We need 40,000 a year of the part that hangs a hip's twist servo, output downward, between a robot's front and back chest plates, 37 mm apart inside. Along the servo from its output axis, the lower face has M2 threads at -7.5 and 27.5, ±7.5 mm across, and a 10 mm hub turns at zero. The plates begin only at 2.5 and bring M2x4 screws at 5.5 and 24, 2 mm above the servo's lower face, and the rear one has 1.7 mm pegs 6 mm above it at the same two places. A bearing ring up to 34 mm across lies under the part, round the axis, and presses on it with about 45 N when the robot stands on one leg, a tilt of 0.6 N m.

One leg's tilt comes up through the ring, so I want a flat web under the servo with stiff edges at both plates. A channel in 1 mm 5052-H32 does that, blanked and bent in a progressive die.

The plate screws sit 3 mm from the web's outer face, where the bend takes 2 mm, so a tapped collar can't stand over the bend. I interrupt the flange instead. Each side has two bent lengths, from -10 to 2 and from 9 to 20.5, and beside each stands a flat ear 5 mm wide with its collar, 1.8 mm of M2 thread. A 1 mm slot frees each ear from the bends.

The peg hole lies straight above the collar in the same ear. The outer length lies past the plates' edge: it stiffens the web there and carries the ear at 5.5. An 11 mm hole clears the hub, and four 2.2 mm holes meet the servo's threads.

CAD program (build123d, mm):

```python
"""Yaw mount. The origin is on the servo's output axis, 18.5 above its lower face; +z points down and +x along the servo to its far screws."""

import math
from functools import cache
from build123d import *

T = 1  # the sheet
BEND_R = 1
BEND = BEND_R + T  # what a square bend takes off an outside size
CORNER_R = 1.5
CLEAR = 2.2  # for 2 mm screws
M2 = 2
PEG_HOLE = 1.8
NEAR = -10
FAR = 30
CASE = 18.5  # the servo's lower and upper faces, from its middle
NEAR_HOLES = [(-7.5, -7.5), (-7.5, 7.5)]
FAR_HOLES = [(27.5, -7.5), (27.5, 7.5)]
CORNER_HOLES = NEAR_HOLES + FAR_HOLES
HUB_D = 10
HUB_HOLE = HUB_D + 1
MOUNT_LIP, MOUNT_TAP = 5.5, 3
COLLAR_OUT, COLLAR_H = M2 + T, 0.8  # a drawn and tapped collar: 4.5 turns of M2
MOUNT_EAR, MOUNT_PEG, RELIEF = 5, 7, 1  # the flat ear round a collar: its width, its peg hole from the web's face, and the slot that frees it from the bend
TORSO_IN = 18.5  # inner faces of the plates, from the middle
HIP_X, YAW_SCREWS_X = 42, (18, 36.5)
ON_FACE = (Align.CENTER, Align.CENTER, Align.MIN)
X = Vector(1, 0, 0)
Y = Vector(0, 1, 0)


def fold(wall, start, end, angle=90):
    """Adds the bend along an edge of a wall, whose metal lies left of start to end; returns the plane of the next wall."""
    a, b = wall.from_local_coords(start), wall.from_local_coords(end)
    edge = Plane((a + b) / 2, x_dir=a - b, z_dir=wall.z_dir)
    lift, half = (T + BEND_R if angle > 0 else -BEND_R), (b - a).length / 2
    section = Face(Wire.make_polygon([edge.from_local_coords((x, 0, z)) for x, z in ((-half, 0), (half, 0), (half, T), (-half, T))]))
    revolve(section, Axis(edge.from_local_coords((0, 0, lift)), edge.x_dir * math.copysign(1, angle)), abs(angle))
    return Plane(edge.location * Pos(0, 0, lift) * Rot(angle, 0, 0) * Pos(0, 0, -lift))


def corners_at(sketch, *points):
    return [v for v in sketch.vertices() if any(math.dist((v.X, v.Y), p) < 0.01 for p in points)]


YAW_TAPS = [HIP_X - x for x in YAW_SCREWS_X[::-1]]
EAR_ROOM = MOUNT_EAR / 2 + RELIEF  # from a collar to the end of the bend beside it


def mount(end, flanges, spares=()):
    """A channel on a servo's face, whose flanges lie against the torso's plates; flanges: where each is bent, from and to, and its ears' collars and peg holes.

    A frame screw is too near the web for a collar over a bend, so each collar stands in a flat ear at a bend's end."""
    web, root, rise = Plane.XY.offset(CASE), TORSO_IN - BEND, MOUNT_LIP - BEND
    flange = Plane((0, TORSO_IN - T, CASE + T), x_dir=X, z_dir=Y)  # its y runs from the web's outer face
    taps, pegs = zip(*[ear for *_, ears in flanges for ear in ears])
    with BuildPart() as channel:
        with BuildSketch(web) as half_web:
            with Locations((NEAR, 0)):
                Rectangle(end - NEAR, root - RELIEF, align=(Align.MIN, Align.MIN))
            for a, b, _ in flanges:
                with Locations((a, 0)):
                    Rectangle(b - a, root, align=(Align.MIN, Align.MIN))
            fillet(corners_at(half_web.sketch_local, (NEAR, root - RELIEF), (end, root - RELIEF)), CORNER_R)
        extrude(amount=T)
        for a, b, ears in flanges:
            fold(web, (b, root), (a, root), -90)
            with BuildSketch(flange) as outline:
                reach = [a, b, *[tap for tap, _ in ears]]
                with Locations((min(reach), BEND)):
                    Rectangle(max(reach) - min(reach), rise, align=(Align.MIN, Align.MIN))
                for tap, peg in ears:
                    middle = ((tap + peg) / 2, (MOUNT_TAP + MOUNT_PEG) / 2)
                    SlotCenterPoint(middle, (peg, MOUNT_PEG), MOUNT_EAR)
                fillet(corners_at(outline.sketch_local, (a, MOUNT_LIP), (b, MOUNT_LIP)), CORNER_R)
                fillet([v for v in outline.sketch_local.vertices() if abs(v.Y - MOUNT_LIP) < 0.01 and any(abs(v.X - tap) < MOUNT_EAR for tap in taps)], T / 2)
            extrude(amount=T)
        with Locations(flange):
            with Locations([(x, MOUNT_TAP, -COLLAR_H) for x in taps]):
                Cylinder(COLLAR_OUT / 2, COLLAR_H, align=ON_FACE)
            for x, y, d in [*[(x, MOUNT_TAP, M2) for x in taps], *[(x, MOUNT_PEG, PEG_HOLE) for x in pegs], *spares]:
                with Locations((x, y, T)):
                    Hole(d / 2, T + COLLAR_H)
        mirror(about=Plane.XZ)
        with Locations((0, 0, CASE + T)):
            Hole(HUB_HOLE / 2, T)
            with Locations(CORNER_HOLES):
                Hole(CLEAR / 2, T)
    return channel.part


@cache
def make_yaw_mount():
    """Two flanges a side, each with an ear at its inner end; the outer one shows beside the waist."""
    outer, inner = YAW_TAPS
    return mount(FAR, [(NEAR, outer - EAR_ROOM, [(outer, outer)]), (outer + EAR_ROOM, inner - EAR_ROOM, [(inner, inner)])])


result = make_yaw_mount()
```
